This part is the upper deck of a camera quadcopter. It closes the frame and carries the battery and an action camera's seat. We need 300 a year at low cost. Positions are in mm from the middle of the four motors, nose toward -y.

- Six standoffs, 5 mm across with M3 threads, stand below at (±16.5, -55.2), (±16.5, -17) and (±16.5, 34.2).
- The camera seat's rear M3 screw passes through at (0, -25.8), into a standoff 5 mm across that hangs under the deck.
- A 19 mm flying camera tilts about y = -60.8, on a pivot 6.5 mm below the deck, and its top stands up through the front edge to about 1 mm above the deck. It needs an opening 23 mm wide around it.
- Two 20 mm straps pass under the deck and up both sides, centred at y = -39.3 and y = 3.5. They must not slide along it.
- The battery presses or pulls with 7 N at y = 17.
- Propeller tips sweep circles of 37.5 mm radius about (±62.5, ±46).

The deck only bridges standoffs, so 2 mm phenolic laminate, routed from sheet, is enough. Between the middle and rear standoffs the span is 51.2 mm. The battery's 7 N gives 49 N·mm at the cross slot at y = 3.8, where 19 mm of width remains: 49 / 12.7 = 3.9 MPa.

The outline does the strap guiding. It narrows to 33 mm across at the camera strap and to 36 mm at the battery strap, and the wider parts on either side limit how far the webbing can creep. The camera strap has 0.5 mm of play to the shoulders in front and 1 mm to the seat's standoff behind. The battery strap is laid square between shoulders at y = -7.5 and 14.5, which leaves its 20 mm webbing 1 mm on either side. A narrow part from y = -11.5 to 16.8, which is 28.3 mm, would let the strap lie 9° askew, where it takes up 20 / cos 9° + 36 × tan 9° = 26 mm. But nothing would keep it askew, and once it pulled straight it could slide 5 mm forward or 3.3 mm back. At its widest the deck is 42 mm, which keeps it clear of the blades.

The front is a fork around a 23 mm opening for the flying camera. Each prong is 9 mm wide at its standoff hole. There are four cross slots, two slots along the tail and a notch in the rear edge. All slots are 2.2 mm wide.

The model, in build123d:

```python
"""Top plate."""

from build123d import *

DECK_T = 2
M3_CLEAR = 3.2
POST_X, POST_NOSE, POST_MID, POST_TAIL = 16.5, -55.2, -17, 34.2
NUT_TAIL = 27.8  # M3 hole over a press nut in the bottom plate; it takes no screw
EAR_Y = -25.8  # rear screw of the camera seat
SLOT_W = 2.2
WINDOW_X, WINDOW_Y, WINDOW_APEX = 11.5, -49.5, -41.7  # opening for the flying camera
TOP_OUTLINE = [(0, WINDOW_APEX, 3), (WINDOW_X, WINDOW_Y, 1.5), (WINDOW_X, -60, 2), (20.5, -60, 3), (20.5, -51, 2), (16.5, -49.8, 1.5), (16.5, -23, 1.5), (21, -22.5, 2.5),
               (21, -8.5, 2.5), (18, -7.5, 1.2), (18, 14.5, 1.2), (21, 15.7, 2.5), (21, 39.3, 4), (3.1, 39.3, 1), (3.1, 32, 3), (0, 32, 0)]  # the battery strap lies between y = -7.5 and 14.5
TOP_SLOTS, TOP_SLOT_L = (-21.2, -13, 3.8, 20.7), 17
LEAD_SLOT = (6.1, 33.5, 7.6)  # x, y, length
SIDES = (-1, 1)
POSTS = [(a * POST_X, y) for y in (POST_NOSE, POST_MID, POST_TAIL) for a in SIDES]


def rounded(corners):
    """A face through corners (x, y) or (x, y, radius)."""
    face = Face(Wire.make_polygon([c[:2] for c in corners]))
    face = face if face.normal_at().Z > 0 else -face
    for x, y, r in (c for c in corners if len(c) > 2 and c[2]):
        face = face.fillet_2d(r, [face.vertices().sort_by_distance((x, y, 0))[0]])
    return face


def symmetric(half):
    """A face from the corners of its +x half; a point on the centre line without a radius lies on a straight edge."""
    half = [c for c in half if c[0] or c[2]]
    return rounded(half + [(-x, y, r) for x, y, r in reversed(half) if x])


with BuildPart() as part:
    with BuildSketch():
        add(symmetric(TOP_OUTLINE))
        with Locations(*[(0, y) for y in TOP_SLOTS]):
            SlotOverall(TOP_SLOT_L, SLOT_W, mode=Mode.SUBTRACT)
        with Locations(*[(a * LEAD_SLOT[0], LEAD_SLOT[1]) for a in SIDES]):
            SlotOverall(LEAD_SLOT[2], SLOT_W, rotation=90, mode=Mode.SUBTRACT)
    extrude(amount=DECK_T)
    with Locations(*POSTS, (0, EAR_Y), (0, NUT_TAIL)):
        Hole(M3_CLEAR / 2)

result = part.part
```
